- Takes the first belt's pull in a two-stage robot joint and passes it to a small metal pulley on the same axis.
- Heights in mm above the gearbox's outer face.
- Metal pulley: a seat 8 across with two flats 6 apart, heights 3.9 to 8.7, ending at a collar 11 across.
- Below: a fixed bearing boss, 12 across, up to height 3.3.
- Belt: AT3, 4 wide, heights 4.4 to 8.4, from a 10-tooth pulley at 44; 3:1 reduction. Its lower edge needs a guide.
- Peak: 58 N of belt pull, 0.83 N m, reversing.
- 120 a year, dry and indoors.

Thirty teeth give the 3:1 ratio, on a rim 28.25 mm across. The load per tooth is low because the belt wraps more than half the wheel, so a light resin print will do where metal would need thirty grooves milled.

It is printed upright. The bore keeps some stock and is milled true to the teeth, with 0.06 mm of play for adhesive. The two flats carry torque together with the bond. An end mill can't reach the corners between flats and round, so 1.8 mm relief holes clear them.

One flange, 30.4 mm across and with its rim sloping away from the belt, sits under the teeth and guides the lower edge. The top stays open, so the belt can be slipped on. A 13 mm recess underneath clears the bearing boss.

CAD program (CadQuery, mm):

```python
"""Large centre pulley."""

import math
import cadquery as cq

PITCH = 3
LARGE_TEETH = 30
LARGE_R = LARGE_TEETH * PITCH / (2 * math.pi)
BELT_LAND = 0.2
FIRST_Z = 4.4
LARGE_GROOVE = (1.3, 0.8, 1.1)  # 30-tooth AT3 groove: half width at the rim, at the root, depth
FLANGE_D = 30.4
CENTRE_SEAT_D = 8
CENTRE_FLATS = 6
CENTRE_SEAT_Z = 3.9
CENTRE_COLLAR_Z = 8.7
CENTRE_RELIEF_D = 1.8
LARGE_BOTTOM = 3.4
BOND = 0.06  # play of a bonded seat, which is milled to size
SMALL_BEARING = (4, 8, 2)


def turned(profile):
    """The solid of revolution of (diameter, z) points."""
    return cq.Workplane("XZ").polyline([(d / 2, z) for d, z in profile]).close().revolve(360, (0, 0), (0, 1))


LARGE_OD = round(2 * (LARGE_R - BELT_LAND), 2)
EDGE = 0.2  # chamfer at the top of the bore


def large_grooves(z0, z1, first):
    rim, root, depth = LARGE_GROOVE
    r = LARGE_OD / 2
    groove = (
        cq.Workplane("XY")
        .polyline([(r - depth, -root), (r, -rim), (r + 0.2, -rim), (r + 0.2, rim), (r, rim), (r - depth, root)])
        .close()
        .extrude(z1 - z0)
        .val()
    )
    return (
        cq.Workplane("XY", origin=(0, 0, z0))
        .polarArray(0, first, 360, LARGE_TEETH)
        .eachpoint(lambda loc: groove.moved(loc))
    )


CENTRE_CORNERS = [(a * math.sqrt(CENTRE_SEAT_D**2 - CENTRE_FLATS**2) / 2, b * CENTRE_FLATS / 2) for a in (1, -1) for b in (1, -1)]

bottom, teeth = LARGE_BOTTOM, FIRST_Z - 0.2

seat_r, seat_y = (CENTRE_SEAT_D + BOND) / 2, (CENTRE_FLATS + BOND) / 2
seat_x = math.sqrt(seat_r**2 - seat_y**2)
seat = (
    cq.Workplane("XY", origin=(0, 0, bottom))
    .moveTo(-seat_x, -seat_y)
    .lineTo(seat_x, -seat_y)
    .threePointArc((seat_r, 0), (seat_x, seat_y))
    .lineTo(-seat_x, seat_y)
    .threePointArc((-seat_r, 0), (-seat_x, -seat_y))
    .close()
    .extrude(CENTRE_COLLAR_Z)
)

# flared flange
flange = turned([(0, bottom), (FLANGE_D, bottom), (FLANGE_D, (bottom + teeth) / 2), (LARGE_OD + 0.4, teeth), (0, teeth)])

# room over the lower bearing's boss
boss_room = (
    cq.Workplane("XY", origin=(0, 0, bottom))
    .circle((SMALL_BEARING[1] + 5) / 2)
    .extrude(CENTRE_SEAT_Z - bottom)
)

# the end mill can't reach the corners of the flats
reliefs = (
    cq.Workplane("XY", origin=(0, 0, bottom))
    .pushPoints(CENTRE_CORNERS)
    .circle(CENTRE_RELIEF_D / 2)
    .extrude(CENTRE_COLLAR_Z - bottom)
)

result = (
    cq.Workplane("XY", origin=(0, 0, teeth))
    .circle(LARGE_OD / 2)
    .extrude(CENTRE_COLLAR_Z - teeth)
    .cut(large_grooves(teeth, CENTRE_COLLAR_Z, 180 / LARGE_TEETH))
    .union(flange)
    .cut(boss_room)
    .cut(seat)
    .edges(
        cq.selectors.BoxSelector(
            (-CENTRE_SEAT_D, -CENTRE_SEAT_D, CENTRE_COLLAR_Z - 0.01),
            (CENTRE_SEAT_D, CENTRE_SEAT_D, CENTRE_COLLAR_Z + 0.01),
        )
    )
    .chamfer(EDGE)
    .cut(reliefs)
)
```
